A drone's motor stands on this plate, which bridges two clamps on a 25 mm arm tube. With the motor's axis as datum and X along the arm, the clamps' M3 bolts are at (±40, ±16), and the tube's surface is 8.5 mm below the plate's seat on the clamps.

The motor's 64 mm foot has four M3 threads on a 25 mm circle, the first 84° from X. Its cooling vents are centred 23 mm out, almost on the X and Y axes, and are 11 mm wide radially. The shaft and its 11 mm clip stand up to 3 mm below the foot. The motor lifts 24 N and turns a two-bladed propeller at up to 6,000 rpm. The yearly need is 200.

Strength is easy here. With 24 N at the middle of an 80 mm span the moment is 480 N·mm, and the narrowest section, less bore and screw holes, sees about 24 MPa. Stiffness matters more: two blades at 6,000 rpm shake the plate at 200 Hz. I choose 3 mm 7075-T6 and estimate its rocking frequency at 225 Hz, to be tested. That thickness also keeps the shaft's end from standing out below.

The plate is laser-cut, 99 x 44 mm. A 14 mm bore clears the 11 mm clip. The vents must breathe, so two slots, 20 x 11 mm, sit under those on the X axis. For the other two I narrow the plate to a 34 mm waist, opening at 45° to full width. About 3 mm of metal stays outside the motor screws there. Outer corners are rounded to 4 mm.

The part in CadQuery (millimetres):

```python
"""Motor plate."""

import math
import cadquery as cq

MOTOR_PLATE_T = 3
M3_CLEAR = 3.4
CLAMP_BOLTS = 32
POD_CLAMP_X = 40
MOTOR_PLATE_IN, MOTOR_PLATE_OUT, MOTOR_PLATE_W = 47, 52, 44
MOTOR_PLATE_BORE, MOTOR_PLATE_WAIST, MOTOR_PLATE_VENT = 14, (24, 34), 20  # waist and slots leave the motor's vents open
MOTOR_PCD = 25  # motor foot: four M3 on a 25 mm circle
MOTOR_TURN = 39  # degrees the motor is turned from X, so that a window in its foot faces the plug of its three leads
FOOT_VENT_R = 23
FOOT_VENT_W = 11


def polar(radius, angle, across=0):
    """The point at that radius and bearing, shifted to its left by across."""
    c, s = math.cos(math.radians(angle)), math.sin(math.radians(angle))
    return radius * c - across * s, radius * s + across * c


def grid(w, h):
    return [(x * w / 2, y * h / 2) for x, y in ((-1, -1), (1, -1), (1, 1), (-1, 1))]


def ring(pcd, count, start=0):
    return [polar(pcd / 2, start + 360 * k / count) for k in range(count)]


length, width = MOTOR_PLATE_WAIST
plate = (
    cq.Workplane("XY")
    .center((MOTOR_PLATE_OUT - MOTOR_PLATE_IN) / 2, 0)
    .rect(MOTOR_PLATE_IN + MOTOR_PLATE_OUT, MOTOR_PLATE_W)
    .extrude(MOTOR_PLATE_T)
)
for side in (-1, 1):
    notch = [(x * (length / 2 + run), side * (width / 2 + run)) for x, run in ((-side, 0), (side, 0), (side, width), (-side, width))]
    plate = plate.cut(cq.Workplane("XY").polyline(notch).close().extrude(MOTOR_PLATE_T))

plate = (
    plate.edges("|Z").fillet(4)
    .faces(">Z").workplane(origin=(0, 0, 0))
    .hole(MOTOR_PLATE_BORE)
    .faces(">Z").workplane(origin=(0, 0, 0))
    .pushPoints([(-FOOT_VENT_R, 0), (FOOT_VENT_R, 0)])
    .slot2D(MOTOR_PLATE_VENT, FOOT_VENT_W, 90)
    .cutThruAll()
    .faces(">Z").workplane(origin=(0, 0, 0))
    .pushPoints(ring(MOTOR_PCD, 4, 45 + MOTOR_TURN) + grid(2 * POD_CLAMP_X, CLAMP_BOLTS))
    .hole(M3_CLEAR)
)

result = plate
```
